Frame that keeps the brush roller in a floor robot. The owner takes it off to clear hair, by hand, with a pull below 80 N.

- Datum: x from the robot's centre, y rearward from the roller's axis, z up from the foot of the housing, 11.7 mm below that axis.
- Roller: 40.4 mm across, from x = −82 to 78. It must reach the floor, 8.5 mm below the datum. Its right end turns on a loose cap, x −87 to −82.2, whose foot lies at the datum. The cap must not drop out.
- Housing: inside, x −85 to 80.5 and 43.5 mm wide at its foot. It offers four ledges 12 mm wide at x = ±55, front and rear. They face up at z = 11 and end 25.0 mm from the axis.
- A rubber lip, 156 x 1 mm, stands behind the opening at y = 18.7 to 19.7 and needs backing.
- Room: x −92 to 82.4, y ±30.
- Hair, grit, carpet edges.
- 60,000 a year. Moulds have two halves and straight slides only.

The opening must let the roller reach the floor and still keep its cap in. At the foot of the housing the roller is 33 mm wide, so an opening of 35 mm clears it by 1 mm on each side. It ends at x = −82.8, so the frame shuts the cap in from below.

Round that goes a flat ABS frame, 171 x 56 x 2 mm. Four hooks, 10 mm wide and 1.5 thick, rise to the ledges and catch them by 0.5 mm. Bending a leg that far over its 11.7 mm strains it by 1.5 x 1.5 x 0.5 / 11.7² = 0.8 %, which ABS takes many times. The barbs have ramps on both sides, so a pull frees them. I expect about 60 N, to be tested.

Under each barb is a window. A straight finger of the mould comes up through it and forms the catch without a moving core.

Four small pegs locate the frame inside the housing. Below, a rib 3 mm deep backs the lip.

CAD program (CadQuery, mm):

```python
"""Roller guard, placed as in the robot: the roller's axis lies at y = 18, the foot of the housing at z = 9."""

import math
import cadquery as cq

DRAFT = 0.6  # deg, on ribs, bosses and hidden walls
SHUT = 3.5  # deg, on edges where the mould's halves shut on each other
SIDES = (1, -1)  # rear, front
CLIP_T, HOOK_RAMP = 1.5, 0.7  # thickness of the hooks' legs; height of the ramp over which each barb lets go
ROLLER_X = -2
ROLLER_Y = 18
ROLLER_L = 160
TUNNEL_R, TUNNEL_WALL, TUNNEL_X0, TUNNEL_X1, TUNNEL_Z = 21.5, 2, -85, 80.5, 9
CATCH_X, CATCH_W, CATCH_Z, CATCH_OUT, GUARD_T = 55, 10, 20, 1.4, 2  # latches of the roller guard
MOUTH_W = 35


def lean(z0, z1):
    """What a drafted wall gains between two heights."""
    return abs(z1 - z0) * math.tan(math.radians(DRAFT))


def rect(x0, x1, y0, y1, z):
    """A rectangle between two corners, lying at z."""
    return cq.Workplane("XY", origin=((x0 + x1) / 2, (y0 + y1) / 2, z)).rect(x1 - x0, y1 - y0)


ROLLER_CASE_X = TUNNEL_X1 + TUNNEL_WALL
SKIRT_OUT = TUNNEL_R + TUNNEL_WALL + 0.2
LIP_Y = ROLLER_Y + MOUTH_W / 2 + 1.2
LIP_T = 1
HOOK_FACE = SKIRT_OUT + CATCH_OUT + 0.1
HOOK_WINDOW = HOOK_FACE - 1.6  # inner edge of the window under a hook

z0, face = TUNNEL_Z - GUARD_T, HOOK_FACE

# plate, lip and locating ribs
plate = (
    rect(TUNNEL_X0 - 4, ROLLER_CASE_X - 0.4, ROLLER_Y - face - 2.6, ROLLER_Y + face + 2.6, z0)
    .extrude(GUARD_T)
    .edges("|Z")
    .fillet(3)
)
lip = rect(TUNNEL_X0 + 3, TUNNEL_X1 - 1, LIP_Y + LIP_T, LIP_Y + LIP_T + 1.6, z0).extrude(-3)
ribs = (
    cq.Workplane("XY", origin=(0, ROLLER_Y, TUNNEL_Z))
    .pushPoints([(x, s * (TUNNEL_R - 0.675)) for x in (TUNNEL_X0 + 1.1, TUNNEL_X1 - 0.9) for s in SIDES])
    .rect(1.6, 1.45)
    .extrude(2)
)

# mouth for the roller
mouth = (
    cq.Workplane("XY", origin=(ROLLER_X, ROLLER_Y, z0))
    .rect(ROLLER_L + 1.6, MOUTH_W)
    .extrude(GUARD_T)
    .edges("|Z")
    .fillet(1)
)
part = plate.union(lip).union(ribs).cut(mouth)

# a snap hook: its leg lies between face and back, its barb stands out of the face
back, barb, tip = face + CLIP_T, face - 0.7, CATCH_Z + 3
hook = (
    cq.Workplane("YZ", origin=(-CATCH_W, ROLLER_Y, 0))
    .polyline([
        (back, TUNNEL_Z),
        (face, TUNNEL_Z),
        (face - lean(TUNNEL_Z, CATCH_Z), CATCH_Z),
        (barb, CATCH_Z + HOOK_RAMP),
        (barb, CATCH_Z + HOOK_RAMP + 0.4),
        (face + CLIP_T / 8, tip),
        (back - lean(TUNNEL_Z, tip), tip),
    ])
    .close()
    .extrude(2 * CATCH_W)
)
# the hook's leaning sides
catch_taper = rect(
    -CATCH_W / 2, CATCH_W / 2, ROLLER_Y + HOOK_WINDOW, ROLLER_Y + face + 2 * CLIP_T, TUNNEL_Z
).extrude(CATCH_Z + 4 - TUNNEL_Z, taper=SHUT)
hook = hook.intersect(catch_taper)

for x in (-CATCH_X, CATCH_X):
    rear = hook.translate((x, 0, 0))
    front = rear.mirror("XZ", (0, ROLLER_Y, 0))
    part = part.union(rear).union(front)

# windows under the hooks
windows = (
    cq.Workplane("XY", origin=(0, ROLLER_Y, z0))
    .rarray(2 * CATCH_X, HOOK_WINDOW + HOOK_FACE, 2, 2)
    .rect(CATCH_W, HOOK_FACE - HOOK_WINDOW)
    .extrude(GUARD_T)
)

result = part.cut(windows)
```
